Make the washable inside of a robot's lower cargo bay. Food and drinks ride in it, 7.5 kg at most, and a parcel of 180 x 230 x 180 mm (wide, deep, high) must fit.

Heights are from the bay's floor plate, y is to the rear of the robot's axis. Side frames stand 339 mm apart, but their inturned flanges leave 264 mm at the back, at y = 150, and 259 mm in front, from y = -137.5 to -135. The door's mechanism sweeps overhead down to 237 mm. In front, the door presses a foam ring against the liner's mouth at y = -148.5. The ring is 8 mm wide, 260 x 232 mm outside, and centred 121 mm up. At the back, a frame's front face at y = 150 has holes for 3.9 mm thread-forming screws at 100 mm either side, 42 and 200 mm up. A loose drip tray lies inside, 276 mm long and 247 mm wide at its front rim, narrowing 1 degree a side. Rubber feet 10 mm high, at 45 mm either side and y = 22, may help to carry it. The liner goes in from behind. We need 1,500 a year.

A seamless tub is easiest to wash, so it is one ABS moulding, open to the front, with corners of 16 mm outside and a 2.5 mm wall.

The mouth is 256 mm wide and 228 high, from 7 to 235 mm above the plate. That sets its rim within the foam ring's 8 mm all round and leaves 2 mm under the door's mechanism. On its way in from behind, the mouth passes the side frames' front flanges with 1.5 mm a side. The tub ends at y = 138 and narrows by 1 degree on every side, so it slips off its core. The parcel still has over 240 mm of width and 213 of height at the back, before the tray goes in.

Four bosses run from the back wall to the frame's face and take the screws. They hold the tub against the door's seal. The floor rises to the rear with the draft, so spilt drink runs toward the front. A lip under the mouth stands on the plate, and at y = 22 the underside is just 10 mm up, right for the feet.

The model, in FreeCAD:

```python
"""Lower liner."""

import math
import FreeCAD as App
import Part
from FreeCAD import Vector

DRAFT, LEAST_DRAFT = math.tan(math.radians(1)), math.tan(math.radians(0.6))
PILOT, BOSS = 3.2, 7.8  # for 3.9 mm thread-forming screws
FRAME_Y = (-135, 150)
FLOOR_Z = (388, 694)  # top of each bay's floor plate
DRIVE_Z = (641, 875)  # underside of each bay's drive deck
LINER_X, LINER_Y, LINER_LIFT, LINER_HEAD, LINER_WALL = 128, (-148.5, 138), 7, 18, 2.5
LINER_SCREW_X, LINER_SCREW_IN = 100, 35


def slab(x=(-400, 400), y=(-400, 400), z=(0, 1100)):
    return Part.makeBox(x[1] - x[0], y[1] - y[0], z[1] - z[0], Vector(x[0], y[0], z[0]))


def oblong(x, y, z, r):
    """A wire round a rectangle with rounded corners, standing at y."""
    c = r * (1 - math.sqrt(0.5))

    def line(a, b):
        return Part.LineSegment(Vector(a[0], y, a[1]), Vector(b[0], y, b[1])).toShape()

    def arc(a, b, c):
        return Part.Arc(Vector(a[0], y, a[1]), Vector(b[0], y, b[1]), Vector(c[0], y, c[1])).toShape()

    return Part.Wire([
        line((x[0] + r, z[0]), (x[1] - r, z[0])),
        arc((x[1] - r, z[0]), (x[1] - c, z[0] + c), (x[1], z[0] + r)),
        line((x[1], z[0] + r), (x[1], z[1] - r)),
        arc((x[1], z[1] - r), (x[1] - c, z[1] - c), (x[1] - r, z[1])),
        line((x[1] - r, z[1]), (x[0] + r, z[1])),
        arc((x[0] + r, z[1]), (x[0] + c, z[1] - c), (x[0], z[1] - r)),
        line((x[0], z[1] - r), (x[0], z[0] + r)),
        arc((x[0], z[0] + r), (x[0] + c, z[0] + c), (x[0] + r, z[0])),
    ])


def grid(size, at=(0, 0), inset=0):
    return [(at[0] + i * (size[0] / 2 - inset), at[1] + j * (size[1] / 2 - inset)) for i in (-1, 1) for j in (-1, 1)]


def boss(at, way, d, length=60):
    """A drafted boss whose free end lies at the point, growing along way into its wall."""
    return Part.makeCone(d / 2, d / 2 + length * DRAFT, length, Vector(*at), Vector(*way))


def screw_pilot(at, way, depth):
    return Part.makeCone(PILOT / 2, PILOT / 2 - (depth + 1) * LEAST_DRAFT, depth + 1, Vector(*at) - Vector(*way), Vector(*way))


def liner_height(bay):
    return DRIVE_Z[bay] - LINER_HEAD - FLOOR_Z[bay] - LINER_LIFT


def liner_screws(bay):
    middle = FLOOR_Z[bay] + LINER_LIFT + liner_height(bay) / 2
    return grid((2 * LINER_SCREW_X, liner_height(bay) - 2 * LINER_SCREW_IN), (0, middle))


def tub(bay, inset=0.0):
    """A liner's outer body, or what lies inset inside it; the origin lies on its floor plate."""
    def ring(y):
        less = inset + (y - LINER_Y[0]) * DRAFT
        return oblong((-LINER_X + less, LINER_X - less), y, (LINER_LIFT + less, LINER_LIFT + liner_height(bay) - less), 16 - less)

    end = LINER_Y[1] - inset
    body = Part.makeLoft([ring(LINER_Y[0] - 20), ring(end)], True, True)
    return body.makeFillet(6 - inset, [e for e in body.Edges if e.CenterOfMass.y > end - 0.01])


def liner_sprue(bay):
    return (0, FRAME_Y[1], LINER_LIFT + liner_height(bay) / 2)


bay = 0

screws = [(x, FRAME_Y[1], z - FLOOR_Z[bay]) for x, z in liner_screws(bay)]
box = tub(bay).common(slab(y=(LINER_Y[0], 400)))
box = box.multiFuse(
    [boss(at, (0, -1, 0), BOSS, FRAME_Y[1] - LINER_Y[1] + 1) for at in screws]
    + [
        slab((16 - LINER_X, LINER_X - 16), (LINER_Y[0], LINER_Y[0] + LINER_WALL), (0, LINER_LIFT + 1)),  # the lip that it stands on
        boss(liner_sprue(bay), (0, -1, 0), 5, FRAME_Y[1] - LINER_Y[1] + 1),
    ]
).removeSplitter()
box = box.cut(tub(bay, LINER_WALL))
for at in screws:
    box = box.cut(screw_pilot(at, (0, -1, 0), 12))

result = box.removeSplitter()
Part.show(result)
```
